- Carries torque from a keyless chuck to the hub of a test rig.
- Hub: 8 mm bore, 12 mm deep, with a set screw 6 mm from the end where the pin's tip comes flush.
- Chuck: takes shanks up to 10 mm; jaws 20 mm long from the mouth; 31 mm free depth behind the mouth.
- Torque: 2.5 N·m at most from the motor, either way; a slip clutch lets go at 3.5 N·m.
- Someone may lean on the tip with 250 N.
- The set screw must not raise a burr that jams the hub.
- Handled often, in a dry workshop.
- 5 a year.

The hub fixes the diameter at 8 mm. I make the pin 40 mm long: 13.5 mm stands out, enough for the 12 mm hub with a small gap to the chuck, and 26.5 mm goes in. That fills the jaws and stops short of the chuck's bottom.

Leaning is the worst load: 250 N × 13.5 mm on an 8 mm round gives 3375 / 50 = 67 MPa at the jaws. The clutch's 3.5 N·m adds 35 MPa of shear. Stainless 303 takes both, machines easily and doesn't rust from handling.

It is ground bar, faced and chamfered 0.5 mm at both ends. A flat 0.5 mm deep is milled from 2 to 12 mm behind the tip. The set screw lands on it, so any burr stays below the round and the hub still slides off.

The part in build123d (millimetres):

```python
"""Drive pin."""

from build123d import *

EDGE = 0.5
PIN_D = 8
PIN_L = 40
PIN_FLAT, PIN_FLAT_L, PIN_TIP = 3.5, 10, 2  # for the set screw of the driven hub
HANGING = (Align.CENTER, Align.CENTER, Align.MAX)

with BuildPart() as pin:
    Cylinder(PIN_D / 2, PIN_L, align=HANGING)
    chamfer(pin.edges().filter_by(GeomType.CIRCLE), EDGE)
    with Locations((0, -PIN_FLAT, -PIN_TIP)):
        Box(PIN_D, PIN_D, PIN_FLAT_L, align=(Align.CENTER, Align.MAX, Align.MAX), mode=Mode.SUBTRACT)

result = pin.part
```
